Two vertical pivots of a hand-guided jib each need a lower lug, 300 a year in all. Datum: pivot axis and the lug's outer (lower) face.

The lug holds the cup of a 32008 taper roller bearing, 68 mm outside and 14.5 mm wide. The whole bearing is 19 mm wide, goes in from the outer face and must stand 2 mm proud of it. Inboard of it sits a 62 x 7 mm lip seal. A 116 mm cap closes the outer face with three M6 screws on a 100 mm circle, and a brake lining, 70 to 84 mm across, is glued there.

At one pivot the lug is welded end to end to a bar 70 mm wide and 25 mm thick that starts 185 mm from the axis; at the other its tail lies on a plate whose edge is 110 mm from the axis. The bearing pushes with up to 12.5 kN, along the tail or, with the jib swung aside, across it. The hall is dusty.

A 25 mm plate of S355 continues the bar it is welded to, and it is just what the bearing stack needs. A 17 mm deep seat leaves the 19 mm bearing 2 mm proud. The remaining 8 mm takes the 7 mm seal in a 62 mm bore, and the step between the two bores is the cup's shoulder.

The outline is laser-cut: a 120 mm round end, which gives the 116 mm cap its full seat, and a 70 mm tail that reaches 185 mm from the axis. Radii of 40 mm join them. Across the bore 1,348 mm² remain, so 12.5 kN along the tail gives only 9 MPa. Across the tail, 12.5 kN on a lever of 110 mm bends the 70 x 25 mm section with 1,375 N m at the plate's edge. That gives 67 MPa. At the weld to the bar the lever is 185 mm, which makes at most 2,313 N m and 113 MPa. Both are well below the 345 MPa at which this plate yields.

Both seats are bored after welding, since weld shrinkage would spoil the fit. The cup's seat is 0.03 mm undersize for a press fit. The M6 threads are blind and 14 mm deep, so dust and grease have no path through them.

The part in CadQuery (millimetres):

```python
"""Lower lug, drawn upside down: the outer (lower) face is up, at z = 25, the inner face is at z = 0, and the tail runs toward -x."""

import cadquery as cq

M6 = 6
PITCH = {M6: 1}
LUG_D, LUG_T, LUG_W, LUG_TAIL, LUG_BLEND = 120, 25, 70, 185, 40
TAPER_OD = 68
SEAL_OD = 62  # DIN 3760
SEAT_DEPTH = 17
PRESS = 0.03
CAP_PCD = 100


def tap(at, d, depth):
    """A blind thread; its core hole goes three pitches deeper."""
    return at.cboreHole(round(d - PITCH[d], 1), d, depth, depth + 3 * PITCH[d])


tail = cq.Workplane("XY").box(LUG_TAIL, LUG_W, LUG_T, centered=(False, True, False)).translate((-LUG_TAIL, 0, 0))

lug = (
    cq.Workplane("XY")
    .circle(LUG_D / 2)
    .extrude(LUG_T)
    .union(tail)
    .edges("|Z")
    .edges(cq.selectors.BoxSelector((-LUG_D / 2, -LUG_D / 2, 0), (0, LUG_D / 2, LUG_T)))
    .fillet(LUG_BLEND)
)
lug = (
    lug.faces(">Z")
    .workplane(origin=(0, 0, 0))
    .cboreHole(SEAL_OD, TAPER_OD - PRESS, SEAT_DEPTH)
    .faces(">Z")
    .edges(cq.selectors.RadiusNthSelector(0))
    .chamfer(0.5)
)
lug = tap(lug.faces(">Z").workplane(origin=(0, 0, 0)).polarArray(CAP_PCD / 2, 0, 360, 3), M6, 14)

result = lug
```
